Each foot of a robot's floor track stands on a plate that is anchored to a concrete floor and lets the foot be levelled.

- The foot is 180 wide, its underside nominally 58 above the floor. It has two holes for M16 studs, 54 either side of its middle, and an M20 jack screw in the middle that presses on the plate.
- An M16 nut, 14.8 high, sits under the foot on each stud. The foot must be able to come down 15 mm.
- Two M16 floor anchors, to be drilled with the foot in place.
- Load: 26 kN down through the jack screw, 5 kN of uplift.
- Wet cleaning and ceramic dust.
- 1,200 a year.

The plate spreads a point load, holds two studs and takes two anchors. All of that works in flat S235, laser-cut to 260 x 140 x 20 with 5 mm corners, tumbled and painted.

Under 26 kN the concrete sees 26,000/(260 × 140) = 0.7 MPa. The 20 mm thickness gives the M16 studs a thread 1.25 diameters long, tapped straight through, so no nut is needed underneath. It also leaves 58 − 14.8 − 20 = 23 mm below the levelling nuts, more than the 15 asked for.

The anchor holes are 18 mm, at 106 either side of the middle. Their edges lie 7 mm outside the foot, so a drill passes straight down beside it. The jack screw needs no feature: it bears on the flat top.

The model, in build123d:

```python
"""Floor plate."""

from typing import NamedTuple
from build123d import *

PITCH = {3: 0.5, 4: 0.7, 5: 0.8, 6: 1, 8: 1.25, 10: 1.5, 12: 1.75, 16: 2, 20: 2.5, 24: 3}
X, Y, Z = Vector(1, 0, 0), Vector(0, 1, 0), Vector(0, 0, 1)


class Holes(NamedTuple):
    """Like holes in the face `on`, whose normal points out of the work."""
    on: Plane
    spots: list
    d: float
    depth: float
    thread: float = 0  # length of thread; 0 for a plain hole
    through: bool = False
    sink: tuple = ()  # counterbore: diameter, depth, height cleared above the face
    reamed: bool = False
    fine: float = 0  # pitch of a fine thread
    lead_in: float = 0

    @property
    def pitch(self):
        return self.fine or PITCH[self.d]

    @property
    def core(self):
        return self.d - self.pitch if self.thread else self.d


def face(origin, out, across=None):
    return Plane(origin, x_dir=across or (Y if abs(out.X) > 0.99 else X), z_dir=out)


def level(z, out=Z):
    return face((0, 0, z), out)


def grid(xs, ys):
    return [(x, y) for x in xs for y in ys]


def both(v):
    return -v, v


def tapped_through(on, spots, d, wall):
    return Holes(on, spots, d, wall, wall, True)


def spun(points, at=Plane.XY):
    """A solid of revolution about the normal of `at`, from (radius, height) corners."""
    with BuildPart() as part:
        with BuildSketch(Plane(at.origin, x_dir=at.x_dir, z_dir=-at.y_dir)):
            Polygon(*points, align=None)
        revolve(axis=Axis(at.origin, at.z_dir))
    return part.part.solid()


def drill(*tables):
    """Cuts the holes into the part that is being built."""
    for h in tables:
        top = h.sink[2] if h.sink else 0.5
        wall = [(h.sink[0] / 2, top), (h.sink[0] / 2, -h.sink[1]), (h.d / 2, -h.sink[1])] if h.sink else [(h.d / 2, top)]
        if h.lead_in:
            wall = [(h.d / 2 + h.lead_in + top, top), (h.d / 2, -h.lead_in)]
        if h.through:
            wall += [(h.d / 2, -h.depth - 0.5), (0, -h.depth - 0.5)]
        else:
            wall += [(h.d / 2, -h.thread), (h.core / 2, -h.thread)] * bool(h.thread) + [(h.core / 2, -h.depth), (0, -h.depth - 0.3 * h.core)]
        bit = spun([(0, top), *wall])
        add([bit.moved(h.on.location * Pos(*spot)) for spot in h.spots], mode=Mode.SUBTRACT, clean=False)


FOOT_STUDS = both(54)
FLOOR_PLATE = (260, 140, 20)
FLOOR_PLATE_HOLES = tapped_through(level(FLOOR_PLATE[2]), grid(FOOT_STUDS, [0]), 16, FLOOR_PLATE[2])

with BuildPart() as plate:
    with BuildSketch():
        RectangleRounded(*FLOOR_PLATE[:2], 5)
        with Locations(grid(both(106), [0])):  # for the floor anchors
            Circle(9, mode=Mode.SUBTRACT)
    extrude(amount=FLOOR_PLATE[2])
    drill(FLOOR_PLATE_HOLES)

result = plate.part
```
